A dicing saw cuts wafers with a thin diamond blade. This part sends a jet of water straight at the blade's front edge. It sits in an aluminium block that swings away for blade changes.

Measured from the block's face, along the hole's axis:
- The hole is reamed to 4.00 mm and is 16 mm deep.
- Water enters through a 3.5 mm cross hole centred 13 mm behind the face; it must stay open.
- The blade's edge is 4.7 mm in front of the face. Keep at least 1.5 mm clear of it.
- The blade is 0.04 mm thick and lies in a plane through the axis, give or take 0.4 mm. The jet must still hit it.
- Flow: at least 0.5 l/min at 0.15 MPa. Pressure can reach 0.3 MPa, and the part must neither leak nor come out.
- Deionised water inside, silicon slurry outside.
- 400 a year.

The jet has to be wider than the blade's sideways error, so the bore is 1.0 mm: it covers 0.48 mm to each side of a 0.04 mm blade. At 0.15 MPa water leaves at about 17 m/s. Through 0.785 mm² with a discharge factor of 0.75, that is about 0.6 l/min.

A plain press fit holds it. The shank is 4.03 mm in a 4.00 mm hole, and 0.3 MPa pushes on it with only 0.3 × 12.6 = 3.8 N. It is 6 mm long, so it ends well short of the cross hole, which begins 11.25 mm in. A 0.3 mm chamfer starts it in the hole.

A 5 mm collar stops against the block and sets the depth. The nose tapers to 2.4 mm and stands out 2.5 mm, which leaves about 2 mm to the blade.

Every surface is round about one axis, so it is turned from 304 bar, which withstands deionised water, and passivated.

The part in build123d (millimetres):

```python
"""Shower nozzle."""

from build123d import *

def chamfered(corners):
    """An outline in which a third number at a corner chamfers it."""
    points, outline = [Vector(*corner[:2]) for corner in corners], []
    for k, (corner, here) in enumerate(zip(corners, points)):
        ends = [here + (other - here).normalized() * corner[2] for other in (points[k - 1], points[(k + 1) % len(points)])] if corner[2:] else [here]
        outline += [(end.X, end.Y) for end in ends]
    return outline


def turned(profile, mode=Mode.ADD):
    """A profile of (radius, z) or (radius, z, chamfer) revolved about z."""
    with BuildSketch(Plane.XZ) as section:
        with BuildLine():
            Polyline(*chamfered(profile), close=True)
        make_face()
    revolve(section.sketch, Axis.Z, mode=mode)


with BuildPart() as part:
    turned([(0.5, 2.5), (1.2, 2.5), (2.5, 1), (2.5, 0), (2.015, 0), (2.015, -6, 0.3), (0.5, -6)])

result = part.part
```
